Design the bolt on which both levers of a clutch control turn. Depths are from the underside of its head.

The hot-start lever, 4.4 mm thick with a 9 mm bore, lies directly under the head, in a spot face of 12.5 mm. The bracket's upper ear spans 14.2 to 18.1 mm, and the clutch lever's 9 mm bush runs below it. On that ear stands a collar 9.3 mm high, which leaves the hot-start lever 0.5 mm of play; a wave washer in the collar's top presses the lever against the head with 25 N. In the lower ear the 9 mm bore ends at 28.8 mm in a 90° conical seat that narrows to 6.2 mm. An M6 locknut, 7 mm high, bears at 34.2 mm and is tightened to 6 Nm.

Tightening must pinch neither lever. In a pull, the clutch lever loads the bolt with up to 390 N; the hot-start lever with up to 350 N, about 12 mm above the upper ear. Wet, muddy service; 20,000 a year.

The cone is what keeps the levers free. The 8.9 mm shank is 28.85 mm long and ends in a 90° cone that seats in the lower ear, so the nut pulls against that seat and not against the head. On the way in, the cone also leads the shank through levers and bush.

Strength is no problem for a class 8.8 bolt: 6 Nm gives about 5 kN, or 250 MPa in the M6 thread, and the hot-start lever bends the shank with 350 × 12 / 69 = 61 MPa.

I cold head it in 23MnB4, roll the thread, harden it, grind the shank as a bearing surface and zinc plate it. The thread starts 1.5 mm past the cone and is 0.1 mm under size for the plating. At 43.7 mm the bolt passes right through the locknut. The head is a 10 mm hexagon on a 12 mm flange, which holds the lever down.

The part in CadQuery (millimetres):

```python
"""Pivot bolt."""

import math

import cadquery as cq

M6 = 6
THREAD_PLAY = 0.1  # male threads are made so much under size, and come out 6g once plated
BLANK_R = (M6 - 0.65 - THREAD_PLAY) / 2  # of a rolled M6 thread
DECK_Z = 8
PILOT_Z = -6.6
PIVOT_D = 9
PIVOT_PLAY = 0.1
PIVOT_TIP_Z = -21.5
PIVOT_HEX, PIVOT_HEAD_H, PIVOT_FLANGE_H = 10, 4.5, 0.7
COLLAR_H = 9.3
HOT_PLAY = 0.5  # between the collar and the hot-start lever
HOT_UNDER = 3
HOT_EYE_TOP = 2
SPOT_FACE = 0.3
HOT_Z = DECK_Z + COLLAR_H + HOT_PLAY + HOT_UNDER - SPOT_FACE
HEAD_SEAT_Z = HOT_Z + HOT_EYE_TOP - SPOT_FACE
SHANK_L, PIVOT_L = HEAD_SEAT_Z - PILOT_Z + PIVOT_PLAY / 2, HEAD_SEAT_Z - PIVOT_TIP_Z
CONE_L = (PIVOT_D - PIVOT_PLAY) / 2 - BLANK_R  # leads the shank through levers and bush, then seats
PLAIN_L = SHANK_L + CONE_L + 1.5


def turned(*corners):
    """A round body about z from its corners: (r, z)."""
    return cq.Workplane("XZ").polyline(corners).close().revolve(360, (0, 0), (0, 1))


def hex_head(flats, height):
    """A chamfered hexagon that stands on z = 0."""
    head = cq.Workplane("XY").polygon(6, flats / math.cos(math.pi / 6)).extrude(height)
    return head.intersect(
        turned((0, 0), (0.6 * flats, 0), (0.6 * flats, height - 0.07 * flats), (0.48 * flats, height), (0, height))
    )


r, rim, tip = (PIVOT_D - PIVOT_PLAY) / 2, 0.6 * PIVOT_HEX, -PIVOT_L
bolt = hex_head(PIVOT_HEX, PIVOT_HEAD_H).union(
    turned((0, PIVOT_FLANGE_H), (0, tip), (M6 / 2 - 0.6, tip), (M6 / 2, tip + 0.6), (M6 / 2, -PLAIN_L), (BLANK_R, -PLAIN_L),
           (BLANK_R, -SHANK_L - CONE_L), (r, -SHANK_L), (r, 0), (rim, 0), (rim, PIVOT_FLANGE_H))
)

result = bolt
```
